A robot's knee motor sits at the hip and carries the leg: a cup on the hip's output grips its back, and the thigh hangs on its front.

- Datum: the thigh's mounting face. Depths run back.
- Inside, 92 diameter: ring gear rim 15.5 to 27.9 (its 107 flange lies ahead), end shield 28 to 29.5, stator 34 to 64. Circuit board, 94 diameter: 69 to 70.6. The rear cover bears at 72.
- On 100 circles. Front: eight M4 at 0, 60 ... 300, 90 and 270 degrees. Rear: four M3 at 45, 135 ... Both ends: 4 mm dowels at 30, 150, 210 and 330, entering 7.5 in front and 8 at the rear.
- Cup: 107.05 bore, from 40 to 74, with six radial M4 at 30, 90 ..., 46.5 deep.
- Load: 220 N m about the axis, and 1.6 kN across it, 26 ahead of the datum.
- Carries off motor heat.
- 300 a year.

The bore is one diameter, 92.05, broken by a rib 4.5 thick. The end shield lies on the rib's front and the stator on its back, so one turned feature sets both. A 94.2 recess at the rear seats the board.

The 107 outside fits the cup and leaves a 7.5 wall, deep enough for the axial threads and dowels. Three grooves, 5 wide and 4.5 deep, are turned into it. The front two cool the motor; the third lies inside the cup and only saves weight. None crosses the radial screws, which need the full wall for their thread.

Under a groove 3 mm remain. At the rear one the footfall bends the tube with 1.6 kN x 84 mm = 134 N m, which gives 7 MPa, and the torque adds 5 MPa of shear. 6061 is ample, conducts heat well and takes a black anodised finish.

CAD program (CadQuery, mm):

```python
"""Knee housing."""

import math
import cadquery as cq

BOND = 0.05  # room for adhesive in a bonded seat
LEAD = 0.4  # lead-in chamfer
PITCH = {3: 0.5, 4: 0.7}  # ISO 261 coarse threads


def polar(radius, angle):
    return radius * math.cos(math.radians(angle)), radius * math.sin(math.radians(angle))


def circle_of(diameter, count, start=0):
    return [polar(diameter / 2, start + k * 360 / count) for k in range(count)]


def level(z, way=1):
    """The plane at height z, looking up or down; points on it keep their x, and looking down their y turns over."""
    return cq.Plane(origin=(0, 0, z), xDir=(1, 0, 0), normal=(0, 0, way))


def holes(plane, spots, steps):
    """Drills for holes into the face that plane lies on; steps are (diameter, depth), and the last ends in a drill's tip."""
    corners, top = [(0, 0)], 0
    for diameter, depth in steps:
        corners += [(diameter / 2, -top), (diameter / 2, -depth)]
        top = depth
    corners.append((0, -top - steps[-1][0] / 2 * math.tan(math.radians(20))))
    drill = cq.Workplane("XZ").polyline(corners).close().revolve(360, (0, 0, 0), (0, 1, 0)).val()
    return cq.Workplane(plane).pushPoints(spots).eachpoint(lambda loc: drill.moved(loc), useLocalCoordinates=True)


def tapped(plane, spots, size, depth):
    """Threads at their major diameter; a blind one is drilled two pitches deeper."""
    return holes(plane, spots, [(size, depth), (size - PITCH[size], depth + 2 * PITCH[size])])


COLLAR = 1.5  # of the carrier, behind the output bearing
RUNNING_GAP = 0.5  # between faces that pass each other
END_PLAY = 0.3  # at each face of a planet
SHIELD = 1.5  # thickness of the end shield's flange
CASE_DOWEL = (4, 28, 5)  # carries a large drive's torque from its ring gear into the link: diameter, length, and how far it stands out
REAR_DOWEL = (4, 16, 6)  # the same from the knee drive's back into its mount
GROOVE, FIN, GROOVE_DEPTH = 5, 1.5, 4.5  # cooling ribs round the housings
BOARD = 1.6  # FR4
BOARD_ROOM = 3.4  # for the board's parts
COVER_WALL, COVER_SCREW = 2, 3
MOUNT_SCREWS = 6
OWN_SCREW_ANGLE = 90  # the two screws that close the drive, whose heads clock it in its link

outside = 107
bolts = 100  # bolt circle at both ends of the housing
screw = 4
cap_back = -13
bearing_front, bearing_width = 4.5, 8
ring_flange = 2.5  # thickness of the ring gear's flange
cage_width = 13  # of an output planet's needle cage, which is the teeth's
first = (5, 3.5)  # first stage: width of the teeth, thickness of the carrier
motor = (92, 4)  # stator outside, height of the end windings
stack = 30
cover_screws = 4

housing_front = cap_back - ring_flange
planet_front = bearing_front - bearing_width - COLLAR - END_PLAY
first_carrier_front = planet_front - cage_width - 2 * END_PLAY
first_front = first_carrier_front - first[1] - END_PLAY
shield_front = first_front - first[0] - END_PLAY
stack_front = shield_front - SHIELD - RUNNING_GAP - motor[1]
stack_back = stack_front - stack
board_front = stack_back - motor[1] - 1
board_back = board_front - BOARD
housing_back = board_back - BOARD_ROOM + COVER_WALL
board = motor[0] + 2

mount_spots = circle_of(bolts, MOUNT_SCREWS)
own_spots = circle_of(bolts, 2, OWN_SCREW_ANGLE)
case_dowel_spots = [polar(bolts / 2, angle) for angle in (30, 210, 150, 330)]
cover_spots = circle_of(bolts, cover_screws, 180 / cover_screws)

KNEE_MOUNT_SCREW = 4
KNEE_MOUNT_RIM = -40
KNEE_MOUNT_SCREW_Z = KNEE_MOUNT_RIM - 6.5


def grooves():
    """The front face of each groove, between the threads at the two ends; the knee's radial screws keep their land."""
    start, end = housing_front - 3.5 * screw, housing_back + 10.5
    fronts = [start - k * (GROOVE + FIN) for k in range(int((start - end + FIN) / (GROOVE + FIN)))]
    return [z for z in fronts if abs(z - GROOVE / 2 - KNEE_MOUNT_SCREW_Z) > GROOVE + FIN]


def housing_outline():
    """The end shield lies on the front of its inner rib, and the stator on the back."""
    bore, rib, seat = (motor[0] + BOND) / 2, (motor[0] - 3) / 2, (board + 0.2) / 2
    rim, root = outside / 2, outside / 2 - GROOVE_DEPTH
    ribs = [corner for z in grooves() for corner in ((rim, z), (root, z), (root, z - GROOVE), (rim, z - GROOVE))]
    return [(bore, housing_front), (rim, housing_front), *ribs, (rim, housing_back), (seat, housing_back),
            (seat, board_front), (bore + 0.2, board_front), (bore, board_front + 0.2), (bore, stack_front),
            (rib, stack_front), (rib, shield_front - SHIELD), (bore, shield_front - SHIELD)]


part = (
    cq.Workplane("XZ")
    .polyline(housing_outline()).close()
    .revolve(360, (0, 0, 0), (0, 1, 0))
    .faces("<Z or >Z").edges().chamfer(LEAD)
)

front, back = level(housing_front), level(housing_back, -1)
part = (
    part
    .cut(tapped(front, mount_spots + own_spots, screw, 2.75 * screw))
    .cut(holes(front, case_dowel_spots, [(CASE_DOWEL[0], CASE_DOWEL[1] - CASE_DOWEL[2] + housing_front + 0.5)]))
    .cut(tapped(back, cover_spots, COVER_SCREW, 8))
    .cut(holes(back, case_dowel_spots, [(REAR_DOWEL[0], REAR_DOWEL[1] - REAR_DOWEL[2] - COVER_WALL + 0.5)]))
)

# Where the radial screws go into the knee drive's housing
radial = (
    cq.Workplane("YZ", origin=(motor[0] / 2 - 2, 0, KNEE_MOUNT_SCREW_Z))
    .circle(KNEE_MOUNT_SCREW / 2)
    .extrude((outside - motor[0]) / 2 + 4)
)
for k in range(6):
    part = part.cut(radial.rotate((0, 0, 0), (0, 0, 1), 30 + 60 * k))

result = part
```
